- This is the outer body of a hinged furnace lid. It holds the insulation and carries handle and hinge.
- Datum: the furnace mouth's top face, on its axis, with the lid closed.
- Liner: a fibre block 117.4 mm across, its flat top at 46 mm with a 2 mm chamfer. It goes in from below, and its 10 mm vent on the axis must stay open.
- Rim: a steel ring that closes the lid from below, 122.6 mm inside, up to 13 mm high. Three 2.9 mm tapping screws hold it at 8.5 mm, at 15°, 90° and 165° from the handle towards the rear.
- Handle: a 12 mm boss enters the right side at 30.5 mm.
- Hinge: a steel arm 69 mm wide meets the rear, from 14 to 42.5 mm, and never comes off.
- Load: 60 N in any direction on the knob, 117 mm from the axis.
- Heat from below, dust outside. 3,000 a year.

Handle, hinge and rim all load the side wall, so I make wall and top in one piece: a cup drawn from 2 mm steel DC01, which draws and welds well. It is painted after handle and hinge are welded on.

- The cup is 122 mm outside and 118 mm inside. That leaves 0.3 mm a side both for the liner within and for the rim outside.
- It is 44 mm high, with its top at 48 mm, so the liner's top rests against the inside.
- The inside corner is restruck to a 2 mm radius. At 4 mm, the corner would foul the liner's chamfer and hold it down by about 0.5 mm.
- A 12.2 mm hole locates the boss for welding. The knob's load bends the wall there with 60 × 56 = 3,360 N mm, which is to be tested.
- Three 2.3 mm holes let the tapping screws cut their threads in the 2 mm wall.
- A 10 mm hole in the top continues the liner's vent.

The holes are pierced after drawing, so they stay round.

The model, in CadQuery:

```python
"""Lid shell."""

import cadquery as cq

LID_D, LID_H, LID_T, LID_R, LID_TOP = 122, 44, 2, 2, 48
LID_VENT = 10
BAND_SCREWS = (15, 90, 165)
BAND_SCREW_UP = 8.5
BAND_PILOT = 2.3
HANDLE_DOWN = 17.5
BOSS_HOLE = 12.2


def radial(angle, r, z, d):
    """A cutter for a hole of diameter d through a round wall."""
    return (
        cq.Workplane("YZ", origin=(r, 0, z))
        .circle(d / 2)
        .extrude(2 * LID_T, both=True)
        .rotate((0, 0, 0), (0, 0, 1), angle)
    )


def cup(d, h, t, r):
    """A drawn cup, mouth down, with its outer face on z = 0."""
    return (
        cq.Workplane("XY")
        .circle(d / 2)
        .extrude(-h)
        .faces(">Z")
        .edges()
        .fillet(r + t)
        .faces("<Z")
        .shell(-t)
    )


shell = cup(LID_D, LID_H, LID_T, LID_R)
shell = shell.faces(">Z").workplane(origin=(0, 0, 0)).hole(LID_VENT)
shell = shell.cut(radial(0, LID_D / 2, -HANDLE_DOWN, BOSS_HOLE))
for a in BAND_SCREWS:
    shell = shell.cut(radial(a, LID_D / 2, BAND_SCREW_UP - LID_TOP, BAND_PILOT))

result = shell
```
